A vacuum oven's door has a floating glass pane, 310 mm square and 12 mm thick. We need the part that holds each corner and lets it slide on a post.

Each corner is cut off at 45°, 201 mm from the pane's centre. The post is 7.1 mm in diameter and stands 150 mm across and 150 mm up from the centre. A spring of 11 mm diameter round it pushes your part towards the chamber with 33 N, or 42 N with the pane fully out. The spring's seat must lie 7 mm behind the glass's front face.

Metal mustn't touch the glass. Use up to three silicone pads per corner: 1 mm thick, 33 mm long, wrapping the edge 5.5 mm deep.

A stop 3.8 mm in front of the glass should end its outward travel after 1.3 mm. Behind the glass there are 5 mm to the cabinet, and a washer on the post ends the inward travel after 1.7 mm. The door's window, 227 mm square, must stay clear.

The glass gets up to 200 °C hot. 3,200 a year.

The spring pushes 11.1 mm outside the cut edge, so it tries to tip the retainer with 42 × 11.1 = 470 N·mm. Held only by the 5.5 mm lap at the corner, the glass would see about 85 N at its edge. So I add a wing to each side, which grips the straight edge in a 16 mm jaw. The jaws lie 29 mm further in and need only 470 / 29 = 16 N.

At the corner, two fingers close round the glass. Between them an ear is bent out, its seat 7 mm behind the glass's front. Its 8 mm hole leaves 0.45 mm round the post. Heated by 180 K, the pane grows 212 × 9e-6 × 180 = 0.34 mm towards it, so it can still slide.

With 1.5 mm sheet over a 1 mm pad, the front stands 2.5 mm proud and meets the stop after 1.3 mm. The front web between the wings stays outside the window.

Stainless 304 needs no coating here. It is laser cut, formed on a multi-slide and tumbled.

The model, in build123d:

```python
"""Glass retainer. Two fingers close round a cut corner of the glass, x = 0, and the ear between them rides on a post.
A wing grips each of the edges beside it, so that the spring can't cock the retainer"""

import math
from build123d import *

UP = (0, 0, 1)
BACK = (0, 1, 0)
RIGHT = (1, 0, 0)
SIDES = (-1, 1)
BEND_R = 1.5
GLASS, GLASS_T, GLASS_Y, GLASS_CORNER = 310, 12, -9, 201  # the corners are cut off at 45 degrees
PAD_T, PAD_LAP, RETAINER_T, RETAINER_W, WING_AT, WING_W = 1, 5.5, 1.5, 33, 88, 16
EAR_W, EAR_Y, EAR_BORE = 14, -2, 8
POST_AT = 150


def across(axis, offset):
    """The sketch plane square to an axis; its coordinates are the other two, in the order x, y, z."""
    return {"x": Plane.YZ.offset(offset), "y": Plane.XZ.offset(-offset), "z": Plane.XY.offset(offset)}[axis]


def outline(plane, points):
    """A polygon of (u, v) corners; a third number rounds that corner."""
    with BuildSketch(plane) as sketch:
        Polygon(*[p[:2] for p in points], align=None)
        for u, v, radius in (p for p in points if len(p) == 3):
            fillet(sketch.vertices().sort_by_distance((u, v, 0))[0], radius)
    return sketch.sketch


def rect(u0, v0, u1, v1, *radius):
    return [(u, v, *radius) for u, v in ((u0, v0), (u1, v0), (u1, v1), (u0, v1))]


def bent(path, thickness, radius=BEND_R):
    """The section of a sheet with square bends: path is one face, and the metal lies to its left."""
    ways = [(Vector(b) - Vector(a)).normalized() for a, b in zip(path, path[1:])]
    lefts = [Vector(-w.Y, w.X) * thickness for w in ways]
    near, far = [path[0]], [tuple(Vector(path[0]) + lefts[0])[:2]]
    for k, corner in enumerate(path[1:-1]):
        radii = (radius + thickness, radius) if ways[k].cross(ways[k + 1]).Z > 0 else (radius, radius + thickness)
        near.append((*corner, radii[0]))
        far.append((*tuple(Vector(corner) + lefts[k] + lefts[k + 1])[:2], radii[1]))
    return near + [path[-1], tuple(Vector(path[-1]) + lefts[-1])[:2]] + far[::-1]


def prism(axis, points, start, end, mode=Mode.ADD):
    extrude(outline(across(axis, start), points), end - start, dir={"x": RIGHT, "y": BACK, "z": UP}[axis], mode=mode)


def pocket(axis, points, start, end):
    prism(axis, points, start, end, Mode.SUBTRACT)


def rounds(axis, d, centres, start, end, mode=Mode.ADD):
    with BuildSketch(across(axis, start)) as sketch:
        with Locations(*centres):
            Circle(d / 2)
    extrude(sketch.sketch, end - start, dir={"x": RIGHT, "y": BACK, "z": UP}[axis], mode=mode)


def holes(axis, d, centres, start, end):
    rounds(axis, d, centres, start, end, Mode.SUBTRACT)


EAR_AT = POST_AT * math.sqrt(2) - GLASS_CORNER
WINGS = [Pos(-GLASS_CORNER, 0) * Rot(0, 0, 45 * s) * Pos(GLASS / 2, -s * WING_AT) for s in SIDES]

t, ear, finger = RETAINER_T, GLASS_Y - EAR_Y, EAR_W / 2 + RETAINER_T
web, flat = PAD_T + t, PAD_T - t
back = -GLASS_T - web
channel = bent([(-PAD_LAP, back), (web, back), (web, web), (-PAD_LAP, web)], t, t)
ends = [tuple((wing * Pos(u, s * WING_W / 2)).position)[:2] for s, wing in zip(SIDES, WINGS) for u in (-PAD_LAP, flat)[::s]]
with BuildPart() as jaw:
    prism("y", channel, -WING_W / 2, WING_W / 2)
with BuildPart() as part:
    prism("z", [((GLASS / 2 + flat) * math.sqrt(2) - GLASS_CORNER, 0), *ends], PAD_T, web)
    pocket("z", rect(flat, -RETAINER_W, RETAINER_W, RETAINER_W), PAD_T, web)
    prism("y", channel, -RETAINER_W / 2, RETAINER_W / 2)
    pocket("y", rect(-PAD_LAP, back, web, ear + 2 * t), -finger, finger)
    prism("y", bent([(EAR_AT, ear), (web, ear), (web, ear + 3 * t)], t, t), -EAR_W / 2, EAR_W / 2)
    rounds("z", EAR_W, [(EAR_AT, 0)], ear - t, ear)
    holes("z", EAR_BORE, [(EAR_AT, 0)], ear - t, ear)
    with Locations(*WINGS):
        add(jaw.part)

result = part.part
```
